A thumb slider at the middle of a mains motor must work a switch in its tail, both ways. You design the link. x runs along the spindle from the collar's face, y and z across; positions are for ON, and OFF is 5 mm further back.

The slider's leg, 5.2 mm wide, has pivots 2 mm thick and 6.4 across their ends, at x 85, y −26.3; it snaps in and rocks by 7°. Pushed too far, the slider meets its own stop 0.7 mm past ON. Beside the stator there is room from y −25 to −28.45, where two rails stand on the housing's wall. A bulkhead with its rear face at x 141.5 has a window 3.3 x 11.3 mm, centred at y −26.8. A return spring, 3.3 mm inside, stands on that face at y −23 and ends at x 157. The switch's knob is 3 x 3 mm, at x 185, z 16, from y −18 to −22.8. A tray reaches out to y −23 up to z 13.

The spring gives about 6 N. Live wires are near. 20,000 a year.

The slot beside the stator calls for a flat strip: 11 mm wide, 3 mm thick and 111 mm long. It must insulate and not feed a fire, so it is flame-retardant PA6-GF30, whose glass also keeps so long a strip stiff when it pushes.

Near the front an opening takes the slider's leg, with rounded seats in which its pivots snap and rock.

Behind the bulkhead a lug takes the spring's thrust. From it a 3 mm pin runs forward inside the spring and stops it from buckling. The pin ends 1 mm short of the bulkhead at ON, so it also backs up the slider's own stop in an overlong push.

At the rear the rod climbs past the tray and reaches over it with a fork. The fork's slot is 3.4 mm wide, so the knob has 0.2 mm on each side and is driven both ways. The rod is moulded on edge: the mould's two halves form the fork, and a side slide forms the leg's opening and the pivots' seats.

The part in CadQuery (millimetres):

```python
"""Switch rod."""

import cadquery as cq

DRAFT, WALL = 0.6, 2.5
BORE_R = 31
BULKHEAD = 141.5
OVERTRAVEL = 1
PIVOT_X = 85
PIVOT_R = 26.3
STEM_W = 5.2
STUB = 0.6
ROD_R, ROD_T, ROD_W, ROD_X, LUG_X, SPRING_Y = 25.3, 3, 11, 78, 157, -23
BOARD_W = 42
DECK_TOP = 13
DECK_W = BOARD_W + 4
SWITCH_Y = (-18, 8)
KNOB_X = 185
KNOB_Z = 16
KNOB_W = 3
PRONG_W, PRONG_PLAY, PRONG_Z = 8, 0.2, DECK_TOP + 0.6


def block(xs, ys, zs):
    return cq.Workplane(origin=(xs[0], ys[0], zs[0])).box(
        xs[1] - xs[0], ys[1] - ys[0], zs[1] - zs[0], centered=False
    )


def across(x):
    """Workplane square to the spindle, in (y, z)."""
    return cq.Workplane("YZ", origin=(x, 0, 0))


def side(height):
    """Workplane on the slider's side, in (x, z)."""
    return cq.Workplane("XZ", origin=(0, -height, 0))


end, inside = KNOB_X + PRONG_W / 2, -DECK_W / 2 - 0.6

rod = (
    side(ROD_R)
    .moveTo(ROD_X, 0)
    .rect(end - ROD_X, ROD_W, centered=(False, True))
    .extrude(ROD_T)
    .cut(side(ROD_R).moveTo(PIVOT_X, 0).rect(4.4, STEM_W + 0.2).extrude(ROD_T))
)

# seats for the slider's pivots
seats = (
    cq.Workplane(origin=(PIVOT_X, 1 - PIVOT_R, 0))
    .slot2D(2 + 2.2, 2.2, 90)
    .extrude(STEM_W / 2 + STUB + 0.2, both=True)
)
rod = rod.cut(seats)

# a fork reaches over the carrier and drives the switch's knob both ways
fork = (
    cq.Workplane()
    .moveTo(end - PRONG_W, -ROD_R - ROD_T)
    .rect(PRONG_W, ROD_R + ROD_T + SWITCH_Y[0] - 0.4, centered=False)
    .extrude(KNOB_Z + 1.5, taper=DRAFT)
)
carrier = (
    across(end)
    .polyline([(-ROD_R, 0), (0, 0), (0, PRONG_Z), (inside, PRONG_Z), (inside, ROD_W / 2)])
    .close()
    .extrude(-PRONG_W)
)
knob = block(
    (KNOB_X - KNOB_W / 2 - PRONG_PLAY, KNOB_X + KNOB_W / 2 + PRONG_PLAY), (inside, 0), (0, BORE_R)
)
rod = (
    rod.union(fork)
    .cut(carrier)
    .cut(knob)
    .intersect(across(ROD_X).circle(BORE_R - 0.8).extrude(end - ROD_X))
)

# spring seat
seat = side(ROD_R).moveTo(LUG_X, 0).rect(WALL, 5, centered=(False, True)).extrude(-4.4)

# spring guide, whose tip is the forward stop
guide = (
    cq.Workplane(cq.Plane(origin=(LUG_X, SPRING_Y, 0), xDir=(0, 1, 0), normal=(-1, 0, 0)))
    .circle(1.5)
    .extrude(LUG_X - BULKHEAD - OVERTRAVEL, taper=1)
)

result = rod.union(seat).union(guide)
```
